The sweeping roller of a robot vacuum carries two flexible beaters on opposite sides, which flick crumbs off the floor. Design the beater. Radii are from the roller's axis.
- Roller core: radius 10, 129 long, with straight T-slots open at both ends. The slot is 4 wide from radius 6 to 8, and 2 wide from there outward.
- End discs, 24 across, close the slots after assembly.
- The floor lies at radius 19, the tunnel round the roller at 20.5.
- It turns at 750 rpm, and must bend over grit and carpet edges.
- 120,000 a year.

A straight slot with open ends suits an extruded profile: rubber, cut to 127.5 mm and slid in endways, with no glue. The end discs keep it there, with 0.75 mm to spare at each end. The cut length of such a rubber strip varies by about 1.3 mm, so a blade of 128.8, with 0.1 to spare at each end, could come out 1.1 longer than the core and be squeezed between the discs. At 127.5 the longest blade is 128.8, and the shortest, 126.2, leaves 1.4 at each end.

The foot is a T, 3.6 wide and 1.7 thick, and the neck in the slot is 1.7. A closer fit, with 0.05 mm of play on each face, is too little for an extrusion: even in the finest class, E1 of ISO 3302-1, rubber varies by 0.25 mm on the width and 0.2 on the thickness, so a foot of 3.9 by 1.9 could come out 0.15 too wide and 0.1 too thick for its slot, and jam. The largest foot is 3.85 by 1.9, with a neck of 1.9, and slides in by hand. Its shoulders take the outward pull, which at 750 rpm is under 1 N.

Outside the core the blade tapers from 1.7 mm at radius 11 to 1.0 at the tip. Over grit the bend therefore spreads from the slot's mouth nearly to the tip; a blade of even thickness would bend most at the root. The tip is drawn to radius 18.9, 0.1 short of a hard floor, to strike crumbs without rubbing all the time. But the blade's height varies by 0.5 mm in the same class, so some tips will brush the floor by about 0.4; they bend there, and stay clear of the tunnel. On carpet it reaches into the pile.

The part in build123d (millimetres):

```python
"""Roller blade."""

from build123d import *

DRAFT = 0.6
ROLLER_R = 19
CORE_D = 20
BLADE_L = 127.5  # the core is 129 long, and the cut varies by 1.3
FOOT_W, FOOT_T, NECK = 3.6, 1.7, 1.7  # the slot has 4, 2 and 2; the extrusion varies by 0.25, 0.2 and 0.2
SHOULDER = 7.95  # radius; the slot narrows at 8


def outline(points):
    """A closed sketch through the points; one marked "via" lies on an arc between its neighbours."""
    ring, edges = [*points, points[0]], []
    for k, (a, b) in enumerate(zip(ring, ring[1:])):
        if len(b) == 3:
            edges.append(Edge.make_three_point_arc(a, b[:2], ring[k + 2]))
        elif len(a) == 2:
            edges.append(Edge.make_line(a, b))
    with BuildSketch() as s:
        add(Face(Wire(edges)))
    return s.sketch


def rise(sketch, z0, z1, mode=Mode.ADD, draft=DRAFT, on=Plane.XY, tip=False, both=False):
    """Extrudes a sketch from z0 to z1, narrowing by its draft. tip: the sketch is the small end. both: left and right."""
    solids = []
    for face in sketch.faces():
        solid = Solid.extrude(face.moved(Pos(Z=z0)), (0, 0, z1 - z0))
        if draft:
            walls = [f for f in solid.faces() if abs(f.normal_at().Z) < 0.5]
            solid = solid.draft(walls, Plane((0, 0, z1 if tip else z0), z_dir=(0, 0, z1 - z0)), draft)
        solids.append(solid.moved(on.location))
    add(solids + [solid.mirror(Plane.XZ) for solid in solids if both], mode=mode)


def foot_section():
    """The T of a blade's foot, pointing along +x."""
    half = [(SHOULDER - FOOT_T, FOOT_W / 2), (SHOULDER, FOOT_W / 2), (SHOULDER, NECK / 2)]
    return half, [(x, -y) for x, y in half[::-1]]


def blade_points(reach, tip):
    upper, lower = foot_section()
    return [*upper, (CORE_D / 2 + 1, NECK / 2), (reach, tip), (reach, -tip), (CORE_D / 2 + 1, -NECK / 2), *lower]


reach = ROLLER_R - 0.1
tip = 0.5

with BuildPart() as p:
    rise(outline(blade_points(reach, tip)), -BLADE_L / 2, BLADE_L / 2, draft=0)

result = p.part
```
